One finger opens a centrifuge's lid by pressing a button in it, which pushes a catch off the lid's barb. Depths are from the lid's upper face, on the button's axis.

- Collar in the lid: its rim stands 0.8 mm proud. The bore is 15.5 mm down to a step at 4 mm depth, then 12 mm down to 10 mm.
- Fixed stem: 6 mm in diameter, starting at 4.5 mm depth. A 2.5 mm cross pin at 7.2 mm depth ties it to the collar, and the button must work round both. The barb below is 10 mm across.
- Return spring: 5.5 mm outside, standing on the stem, 7.7 mm long at rest.
- Catch: its nose touches the stem from 19.5 to 18.7 mm depth. Above that it slopes away at 35 degrees from upright. It slides on a surface at 19.5 mm depth.
- Force: at most 12 N.
- The button may not fall out.
- Wiped with detergent or 70% ethanol.
- 1,500 a year.

The button slides on a fixed stem and wedges a catch aside. Nylon does both with little friction, and at this volume it is turned from bar and cross-drilled.

The 15 mm head stands 4.8 mm above the lid. After 4 mm it meets the collar's step, level with the rim.

An 11.8 mm sleeve reaches down 15.2 mm, and 19.2 mm when pressed, 0.3 mm short of the sliding surface. There it holds the catch's nose 5.75 mm from the axis, 0.75 mm clear of the barb. Its end is bevelled at 35 degrees to match the slope. The 12 N limit has to be confirmed by test.

The sleeve's 6.2 mm bore runs on the stem and houses the spring. The cross pin passes through a 7 mm window, whose lower edge comes up against the pin and keeps the button in. At full stroke 0.5 mm is left above the pin. Beside the window 32 mm² of nylon remain: 0.4 MPa at 12 N.

The part in CadQuery (millimetres):

```python
"""Button."""

from math import radians, tan
import cadquery as cq

BUTTON_D = 15
BUTTON_H = 4.8
BUTTON_EDGE = 0.8
COLLAR_D = 21
SLEEVE_D = 11.8
SLEEVE_L = 15.2
SLEEVE_BORE = 6.2
SLEEVE_EDGE = 0.5
STEM_TOP = 4.5
CROSS_D = 2.5
CROSS_AT = 7.2
WINDOW_D = 7
WINDOW_AT = CROSS_AT + (CROSS_D - WINDOW_D) / 2
BUTTON_SPRING = dict(wire=0.4, outer=5.5, active_coils=4.5, free_length=13, fitted_length=7.7)
BUTTON_CEILING = BUTTON_SPRING["fitted_length"] - STEM_TOP
RAMP = 35


def turned(*profile):
    """A solid of revolution about z, from (radius, height) corners."""
    return cq.Workplane("XZ").polyline(profile).close().revolve(360, (0, 0, 0), (0, 1, 0))


def cross_drilled(body, d, depth):
    drill = cq.Workplane("XZ", origin=(0, 0, -depth)).circle(d / 2).extrude(COLLAR_D / 2, both=True)
    return body.cut(drill)


sleeve, bore = SLEEVE_D / 2, SLEEVE_BORE / 2
button = (
    turned((0, BUTTON_H), (BUTTON_D / 2, BUTTON_H), (BUTTON_D / 2, 0), (sleeve, 0), (sleeve, SLEEVE_EDGE / tan(radians(RAMP)) - SLEEVE_L),
           (sleeve - SLEEVE_EDGE, -SLEEVE_L), (bore, -SLEEVE_L), (bore, BUTTON_CEILING), (0, BUTTON_CEILING))
    .faces(">Z").edges().fillet(BUTTON_EDGE)
)

result = cross_drilled(button, WINDOW_D, WINDOW_AT)
```
